- Middle gear in a toy robot's three-stage wheel drive, in a greased, closed case. 600,000 a year.
- Datum: top of the post on which it stands; heights upward, mm.
- Turns on a fixed steel pin, 2 across. A stop above lies at 9.5.
- Driven by a nylon pinion: 10 teeth, module 0.5, profile shift +0.3, centre distance 10, teeth up to 3.3. The pinion's own wheel, 15.6 across, lies below with its top at −0.7.
- Drives a nylon gear: 40 teeth, module 0.5, shift −0.3, centre distance 13, teeth from 4 to 9. Under them is a hub 8 across.
- First-mesh ratio 3:1, second 40:12.
- Speed about 1,100 rpm. Worst load 24 N on the second mesh, when a child forces the wheel.

The ratios call for 30 teeth below and 12 above, so one moulding carries both. Acetal runs well against the nylon neighbours and on a steel pin.

The 12-tooth pinion is the weak place. Over the 5 mm that mesh, 24 / (5 × 0.5 × 0.3) gives about 32 MPa at the root, roughly half of acetal's yield. A shift of +0.3 thickens its teeth against undercut; the 30-tooth wheel is shifted −0.3 to suit its partner, and both centre distances stay standard.

The wheel is 3 wide and the whole gear 9.2 long, which leaves 0.3 of end play under the stop. The bore is 2.15, free on the pin.

A ring 1.4 deep is sunk into the wheel's underside, so that the thick middle doesn't shrink more than the rim. The pin gate is on that underside too. Its stub has 0.7 mm before it would touch the wheel below, or 0.5 when that wheel rides up through its end play.

The model, in build123d:

```python
"""Second gear."""

from functools import cache
from math import acos, cos, degrees, pi, radians, sin, tan
from build123d import *

PLAY = 0.1
GATE_SINK = 0.6
MODULE, SHIFT, BACKLASH, RUN = 0.5, 0.3, 0.05, 0.15  # a gear's play on its pin also opens the mesh
STAGES = [(10, 30), (10, 30), (12, 40)]
GEAR_X = 46.7
GEAR_W = 3
WEB_R = (2.6, 5.4)
PIN_D = 2
OUTPUT_X = 54.4
OUTPUT_W = 5
CUT = Mode.SUBTRACT
SIDES = (-1, 1)
FRONT = Plane.XZ


def upward(face):
    return face if face.normal_at().Z > 0 else -face


def outline(corners):
    """A face through corners (x, y) or (x, y, radius)."""
    face = Face(Wire.make_polygon([c[:2] for c in corners]))
    for c in corners:
        if len(c) > 2:
            face = face.fillet_2d(c[2], [face.vertices().sort_by_distance((*c[:2], 0))[0]])
    return upward(face)


def polar(r, angle):
    return r * cos(radians(angle)), r * sin(radians(angle))


def turned(corners, axis=Axis.Z):
    """A solid of revolution: corners (radius, height) about z, or (x, radius) about x."""
    face = outline(corners)
    return Solid.revolve(FRONT * face if axis == Axis.Z else face, 360, axis)


SECOND_X = GEAR_X + GEAR_W + GATE_SINK + 2 * PLAY  # its gate's stub clears the first gear
SECOND_END_X = OUTPUT_X + OUTPUT_W + 0.3


@cache
def gear_face(teeth):
    """Involute teeth of 20 degrees; pinions are shifted out, wheels in."""
    shift = SHIFT if teeth < 17 else -SHIFT
    pitch, pressure = MODULE * teeth / 2, radians(20)
    base, root, tip = pitch * cos(pressure), pitch + MODULE * (shift - 1.25), pitch + MODULE * (shift + 0.95)
    involute = lambda r: tan(acos(base / r)) - acos(base / r)
    half = lambda r: degrees((MODULE * (pi / 2 + 2 * shift * tan(pressure)) - BACKLASH) / (2 * pitch) + involute(pitch) - involute(max(r, base)))
    start = max(base, root)
    edges = []
    for k in range(teeth):
        a, after = 360 * k / teeth, 360 * (k + 1) / teeth
        for way in SIDES:
            edges.append(Edge.make_three_point_arc(*(polar(r, a + way * half(r)) for r in (start, (start + tip) / 2, tip))))
            if start > root:
                edges.append(Edge.make_line(polar(root, a + way * half(root)), polar(start, a + way * half(root))))
        edges.append(Edge.make_line(polar(tip, a - half(tip)), polar(tip, a + half(tip))))
        edges.append(Edge.make_line(polar(root, a + half(root)), polar(root, after - half(root))))
    return upward(Face(Wire.combine(edges)[0]))


def web():
    """A ring sunk into a wheel's underside, which evens its walls."""
    r0, r1 = WEB_R
    return turned([(r0, 0), (r1, 0), (r1 - 0.2, 1.4), (r0 + 0.2, 1.4)])


with BuildPart() as gear:
    extrude(gear_face(STAGES[1][1]), GEAR_W)
    extrude(gear_face(STAGES[2][0]), SECOND_END_X - SECOND_X)
    add(web(), mode=CUT)
    Hole((PIN_D + RUN) / 2)

result = gear.part
```
